This block is the top of a toy helicopter's mast, and it carries the rotor. Take the middle of its underside as datum, x toward the tail. Its faces are at x = ±7.5 and y = ±7.5, and the top is at z = 15.

It stands on a block with a shallow groove: 4 mm wide, 2.4 deep, mouth 3. The rotor's fixed stem, 4.08 across, slides 5.8 down from the top on an axis 2.2 behind the front face; its 7.8 collar rests on top. Behind, a neighbour's stud sits at z = 7.5. At both sides, feet 9.5 long slide up from below. All of these fit the system's round groove: 4 across, centred 2.2 under the face, mouth 3. The top must accept studs in other builds.

A hand pressing the rotor can pull the block upward with 37 N. Volume is 20,000 a year.

Four upright faces each have something sliding along them, so each gets a full-length round groove. The top has a shallow one across it, and a stud stands below.

The stud's neck is 2.9 mm square, so 37 N puts 37 / 8.4 = 4.4 MPa on it. PA6 takes that easily and keeps the groove lips tough.

Injection moulding forms stud and grooves together, in split halves with a slide from each end. Left solid, the corners between the grooves would be thick and sink. Four 2.9 mm core holes from below, 13.5 deep, leave walls of about 1.3 mm there and 1.5 mm under the top. A fifth hole, from the top, cores the middle and stops 2.7 mm above the underside, so the stud stays solid. The gate sits in a 0.4 mm dimple, so its stub can't hold a neighbour off the face.

The part in CadQuery (millimetres):

```python
"""Block 15."""

from math import acos, cos, radians, sin, sqrt, tan
import cadquery as cq

GRID = 15
HALF = GRID / 2
EDGE = 0.25  # radius on a block's edges
AXLE = 4  # the system's axle: grooves and holes have this size
TIGHT = 0.08  # studs and pins are so much larger than what grips them: a stud slides with about 25 N
GROOVE_SINK = 2.2  # middle of a round groove under the face
GROOVE_MOUTH = 3
FLAT_DEPTH = 2.4  # a flat groove is a round one, cut off at this depth
ENTRY = 0.6  # length of the lead-in at each open end of a groove
STUD_CORNERS = ((2.1, 0.8), (2.65, 1.6))  # a stud's corners are turned off to these radii at these heights, as a lead-in
STUD_H = 2.3
STUD_NECK = 2.9
WALL = 1.5
SKIN = 1.2  # what a coring leaves standing
DRAFT = 0.6
LEAD = 0.3  # lead-in chamfers
DIMPLE_D, DIMPLE_H = 1.8, 0.4  # sinks the gate's stub under a block's face
CORE_AT = 4.75  # core holes in the mast blocks' corners
CORE_D = 2.9
CORE_DEPTH = 13.5


def groove_section(x, flat, lead=0):
    """A groove's section at x, sunk under z = 0."""
    r = AXLE / 2 + lead
    mouth = GROOVE_MOUTH / 2 + lead
    shoulder = sqrt(r**2 - mouth**2) - GROOVE_SINK
    section = cq.Workplane("YZ", origin=(x, 0, 0)).moveTo(mouth, 0).lineTo(mouth, shoulder)
    if flat:
        middle = acos(mouth / r) / 2
        side, level = r * cos(middle), r * sin(middle) - GROOVE_SINK
        section = (
            section.threePointArc((side, level), (r, -GROOVE_SINK))
            .lineTo(r, -FLAT_DEPTH)
            .lineTo(-r, -FLAT_DEPTH)
            .lineTo(-r, -GROOVE_SINK)
            .threePointArc((-side, level), (-mouth, shoulder))
        )
    else:
        section = section.threePointArc((0, -GROOVE_SINK - r), (-mouth, shoulder))
    return section.lineTo(-mouth, 0).close()


def groove(length, flat=False):
    """The room of a whole groove along x, centred."""
    parallel = length / 2 - ENTRY
    ends = [groove_section(parallel, flat).val(), groove_section(length / 2, flat, LEAD).val()]
    entry = cq.Workplane(obj=cq.Solid.makeLoft(ends, True))
    return (
        groove_section(-parallel, flat)
        .extrude(2 * parallel)
        .union(entry)
        .union(entry.mirror("YZ"))
    )


def dovetail(length, tight):
    """A bar along x that stands on z = 0 and grips in a groove."""
    r = (AXLE + tight) / 2
    neck = STUD_NECK / 2
    neck_top = GROOVE_SINK - sqrt(r**2 - neck**2)
    middle = (neck_top + STUD_H) / 2
    side = sqrt(r**2 - (middle - GROOVE_SINK) ** 2)
    top = sqrt(r**2 - (STUD_H - GROOVE_SINK) ** 2)
    return (
        cq.Workplane("YZ", origin=(-length / 2, 0, 0))
        .moveTo(-neck, 0)
        .lineTo(neck, 0)
        .lineTo(neck, neck_top)
        .threePointArc((side, middle), (top, STUD_H))
        .lineTo(-top, STUD_H)
        .threePointArc((-side, middle), (-neck, neck_top))
        .close()
        .extrude(length)
    )


def stud():
    """The system's stud, which enters a groove either way."""
    (neck, _), (crown, _) = STUD_CORNERS
    turned = (
        cq.Workplane("XZ")
        .polyline([(0, 0), (neck, 0), *STUD_CORNERS, (crown, STUD_H), (0, STUD_H)])
        .close()
        .revolve(360, (0, 0, 0), (0, 1, 0))
    )
    bar = dovetail(GRID, TIGHT)
    return bar.intersect(bar.rotate((0, 0, 0), (0, 0, 1), 90)).intersect(turned)


def blank(length, width, height):
    """A block with its edges eased."""
    return cq.Workplane("XY").box(length, width, height, centered=(True, True, False)).edges().fillet(EDGE)


def lay(shape, origin, along, out):
    """The shape, placed so that its x runs along, and its z looks out."""
    return cq.Workplane(obj=shape.val().moved(cq.Location(cq.Plane(origin, along, out))))


def core_hole(d, depth, origin, inward):
    """A cored hole, from its origin inward, with its draft."""
    tip = d / 2 - depth * tan(radians(DRAFT))
    return cq.Workplane(obj=cq.Solid.makeCone(d / 2, tip, depth, cq.Vector(*origin), cq.Vector(*inward)))


height = GRID

block = blank(GRID, GRID, height)

side_groove = lay(groove(height), (HALF, 0, height / 2), (0, 0, 1), (1, 0, 0))
for angle in (0, 90, 180, 270):
    block = block.cut(side_groove.rotate((0, 0, 0), (0, 0, 1), angle))
block = block.cut(lay(groove(GRID, True), (0, 0, height), (0, 1, 0), (0, 0, 1)))

for x in (-CORE_AT, CORE_AT):
    for y in (-CORE_AT, CORE_AT):
        block = block.cut(core_hole(CORE_D, CORE_DEPTH, (x, y, 0), (0, 0, 1)))
block = block.cut(core_hole(CORE_D, height - SKIN - WALL, (0, 0, height), (0, 0, -1)))

# The dimple at the gate's place
dimple = cq.Solid.makeCone(
    DIMPLE_D / 2,
    DIMPLE_D / 2 - DIMPLE_H / 2,
    DIMPLE_H,
    cq.Vector(CORE_AT, HALF, CORE_DEPTH),
    cq.Vector(0, -1, 0),
)
block = block.cut(cq.Workplane(obj=dimple))

result = block.union(stud().rotate((0, 0, 0), (1, 0, 0), 180))
```
